Small lever for a swashplate linkage. At one end it turns on a bought shoulder screw, 5 mm in diameter with a 10 mm long shoulder, which is screwed into a neighbouring arm. At the other end it holds a bought ball link on an M3 stud. The ball's centre must lie 25.5 mm from the pivot's axis and 3 mm outside the arm's face. The ball link itself takes up 15 mm of that distance, and 4 mm of stud is left over for this part.

The pivot swings up to 20° each way, at most once a turn at 850 rpm. The ball pushes along the pivot's axis with up to 30 N, and must not wag. Grease at the pivot, dust around. Two per machine, 240 a year.

The load tries to tip the link on its pivot: 30 N × 25.5 mm = 0.77 N m. A flat 6 mm lever would have only 6 mm of bore to resist that. So the pivot end is a round knuckle, 9 mm across and 9.8 mm long, which uses nearly the whole shoulder and leaves 0.2 mm of end play.

The rest is a bar 9 mm wide and 6 mm thick, so its middle lies at the ball's 3 mm. It ends 10.5 mm from the pivot, where the ball link begins. An M3 thread, 4.5 mm deep, takes the stud and stops 3.5 mm short of the pivot's bore.

I mill it from 7075 bar. That gives a light part with a strong short thread, and the bore runs greased on the hardened screw without a bush.

CAD program (CadQuery, mm):

```python
"""Driver link."""

import math
import cadquery as cq

LINK_L = 15
SWASH_Z = 570
SWASH_HIGH = 8
LINK_T = 6
KNUCKLE = (5, 10)
KNUCKLE_R = 4.5
DRIVER_Z = 601.5
DRIVER_ARM = 39
DRIVER_BALL = 29
DRIVER_LINK = math.hypot(DRIVER_ARM - DRIVER_BALL, DRIVER_Z - SWASH_Z - SWASH_HIGH) - LINK_L

KNUCKLE_L = KNUCKLE[1] - 0.2


def make_driver_link():
    return (
        cq.Workplane("XY")
        .moveTo(0, -KNUCKLE_R)
        .lineTo(DRIVER_LINK, -KNUCKLE_R)
        .lineTo(DRIVER_LINK, KNUCKLE_R)
        .lineTo(0, KNUCKLE_R)
        .threePointArc((-KNUCKLE_R, 0), (0, -KNUCKLE_R))
        .close()
        .extrude(LINK_T)
        .union(cq.Workplane("XY").circle(KNUCKLE_R).extrude(KNUCKLE_L))
        .faces(">Z")
        .workplane(origin=(0, 0, 0))
        .hole(KNUCKLE[0])
        .faces(">X")
        .workplane(origin=(DRIVER_LINK, 0, LINK_T / 2))
        .hole(3, 4.5)
    )


result = make_driver_link()
```
